- This crank sits on each end of a toy robot's crankshaft and swings one leg through a slotted lever. One design serves both ends.
- Datum: the shaft's axis, and the stop face on the shaft that the crank is pushed against. Distances run outward from that face.
- Shaft: 2.5 mm square steel, reaching 5.5 to 5.9 mm past the stop.
- Bearing: a plain 5.7 mm bore in the ABS gearbox, from 2.6 to 4.85 mm.
- Lever: an acetal plate from 7.0 to 8.8 mm with a slot 4.6 mm wide. The crank pin runs in it, 2.8 mm off the axis, square to a flat of the shaft.
- The two cranks must stand 180 degrees apart.
- Torque up to 50 mN m when a clutch slips; about 78 rpm, greased.
- Quantity: 400,000 a year.

Acetal runs well against ABS and grips a steel square without glue, so shaft seat, journal, disc and pin become one moulding. In the lever's slot the pin runs acetal on acetal, which wears and squeaks when dry, so the slot must be greased too; its wear is to be tested.

A long hub does two jobs. Inside, a blind 2.44 mm square bore, 5.9 mm deep, is pressed onto the shaft. Outside, it is the 5.6 mm journal, with 0.1 mm of play as moulded; the press fit swells it by about 0.04 mm, which leaves about 0.06. About 1 mm of wall remains over the square's corners. The pin is set square to a flat, so the shaft can hold the two cranks exactly opposite each other. But the square also lets the second crank on in line with the first or a quarter turn off, so the press fixture must hold the two pins opposite.

The disc is 10.6 mm across and 1.8 thick. It fills the 2.15 mm between bearing and lever, with 0.15 and 0.2 mm to spare. The pin is 4.4 mm across and ends flush with the lever's far face.

At 50 mN m the pin pushes with 50 / 2.8 = 18 N in mid-stroke. Over the 2.25 mm bearing that is 18 / (5.6 x 2.25) = 1.4 MPa. The pin overhangs the bearing, which adds to this, and near dead centre the push grows; that is to be tested.

The mould parts on the disc's inner face, with the gate at the rim, away from journal and pin.

CAD program (CadQuery, mm):

```python
"""Crank disc. Its long hub grips the square and is the journal that runs in the gearbox.

x runs outward along the shaft's axis; the stop face lies at x = 5.1.
"""

import cadquery as cq

LEAD_IN = 0.3
CLUTCH_X = (-5.1, -3.35)
THROW = 2.8
CRANK_SQUARE_BORE = 2.44
CRANK_BORE_END = 11
CRANK_DISC_D, CRANK_DISC_X, CRANK_PIN_D, JOURNAL_D = 10.6, (10.1, 11.9), 4.4, 5.6
GEARBOX_HALF, GEARBOX_WALL = 8.9, 1.2
LEVER_X = (12.1, 13.9)


def square_bore(x0, x1):
    """A press fit on the crankshaft, with a lead-in at its x0 end."""
    mouth = CRANK_SQUARE_BORE + 2 * 0.7 * LEAD_IN
    lead_in = (
        cq.Workplane("YZ", origin=(x0, 0, 0))
        .rect(mouth, mouth)
        .workplane(offset=LEAD_IN)
        .rect(CRANK_SQUARE_BORE, CRANK_SQUARE_BORE)
        .loft(ruled=True)
    )
    bore = (
        cq.Workplane("YZ", origin=(x0, 0, 0))
        .rect(CRANK_SQUARE_BORE, CRANK_SQUARE_BORE)
        .extrude(x1 - x0)
    )
    return bore.union(lead_in)


(x0, x1), nose, journal = CRANK_DISC_X, -CLUTCH_X[0], JOURNAL_D / 2

disc = (
    cq.Workplane("XY")
    .polyline([
        (nose, 0),
        (nose, journal - 0.15),
        (GEARBOX_HALF - GEARBOX_WALL - 0.3, journal),
        (x0, journal),
        (x0, CRANK_DISC_D / 2),
        (x1, CRANK_DISC_D / 2),
        (x1, 0),
    ])
    .close()
    .revolve(360, (0, 0, 0), (1, 0, 0))
)

pin = (
    cq.Workplane("YZ", origin=(x1, THROW, 0))
    .circle(CRANK_PIN_D / 2)
    .extrude(LEVER_X[1] - x1)
    .faces(">X")
    .chamfer(LEAD_IN)
)

result = disc.union(pin).cut(square_bore(nose, CRANK_BORE_END))
```
